- Keeps dust out of the long slot of a linear axis while a carriage moves through it. Protection IP40.
- The slot is 28 mm wide, in a seat 38 wide and 0.5 deep.
- Two magnet strips in the seat, 2.8 wide and 16.7 either side of the centreline, must hold it down.
- End caps stand 245 mm apart; a clamp just inside each one grips the end.
- The carriage lifts it by 8 mm, level for 8 mm either side of the carriage's middle, then bending into 25° slopes. The guides in the carriage have a radius of 40 mm.
- This wave travels 100 mm to and fro for the life of the axis. At the start of the travel, as drawn, the carriage's middle is 84 mm from the cap at the drive end.
- Dealers replace it with hand tools.
- 4,000 a year.

The strip bends and straightens at every pass, and magnets must hold it. Hard-rolled 301 serves both: it is springy, and cold rolling makes it magnetic.

Thickness follows from the bends. At 0.1 mm the stress is 190,000 × 0.1/(2 × 40) = 240 MPa; 0.2 mm would double it. Cracks would start at the cut edges, so the skin left by the laser is polished off.

The width is 37.5 mm. It runs with 0.25 mm either side in the seat, laps the slot by 4.75 mm on each edge, and covers both magnets fully. The ends stop 0.3 mm short of the caps. Cut flat, the piece is about 247 mm long, because the wave takes up some 2.4 mm. No bend is formed in it; the carriage makes the wave and carries it along.

CAD program (FreeCAD, mm):

```python
"""Cover strip. x from the middle of the carriage. The strip is flat when free; the carriage bends this wave into it and takes the wave along."""

import math
import FreeCAD as App
import Part
from FreeCAD import Vector

STROKE = 100
LENGTH = STROKE + 145
STRIP_W, STRIP_T = 37.5, 0.1
STRIP_LIFT, STRIP_R, STRIP_ANGLE, STRIP_CREST = 8, 40, 25, 17  # its way through the carriage, bent to 240 MPa
STRIP_FOOT = STRIP_CREST + STRIP_LIFT / math.tan(math.radians(STRIP_ANGLE))
STRIP_END = 0.3
HOME = 84

low, high = STRIP_T / 2, STRIP_LIFT + STRIP_T / 2
start, end = STRIP_END - HOME, LENGTH - STRIP_END - HOME
radius = STRIP_R + STRIP_T / 2
angle = math.radians(STRIP_ANGLE)
tangent = radius * math.tan(angle / 2)  # from a corner of the way to the start of its bend


def surface(d):
    """Edges of the strip's surface at height d over its middle, from start to end."""
    y = -STRIP_W / 2
    foot_x, foot_z, foot_r = -STRIP_FOOT - tangent, low + radius, radius - d
    crest_x, crest_z, crest_r = -STRIP_CREST + tangent, high - radius, radius + d
    foot = [Vector(foot_x + foot_r * math.sin(a), y, foot_z - foot_r * math.cos(a)) for a in (0, angle / 2, angle)]
    crest = [Vector(crest_x - crest_r * math.sin(a), y, crest_z + crest_r * math.cos(a)) for a in (angle, angle / 2, 0)]
    bends = [foot, crest]
    bends += [[Vector(-p.x, p.y, p.z) for p in reversed(bend)] for bend in (crest, foot)]

    edges = []
    last = Vector(start, y, low + d)
    for bend in bends:
        edges.append(Part.LineSegment(last, bend[0]).toShape())
        edges.append(Part.Arc(*bend).toShape())
        last = bend[2]
    edges.append(Part.LineSegment(last, Vector(end, y, low + d)).toShape())
    return edges


start_edge, end_edge = [
    Part.LineSegment(Vector(x, -STRIP_W / 2, low - STRIP_T / 2), Vector(x, -STRIP_W / 2, low + STRIP_T / 2)).toShape()
    for x in (start, end)
]
bottom, top = surface(-STRIP_T / 2), surface(STRIP_T / 2)
profile = Part.Face(Part.Wire(bottom + [end_edge] + top[::-1] + [start_edge]))
strip = profile.extrude(Vector(0, STRIP_W, 0))

result = strip
Part.show(result)
```
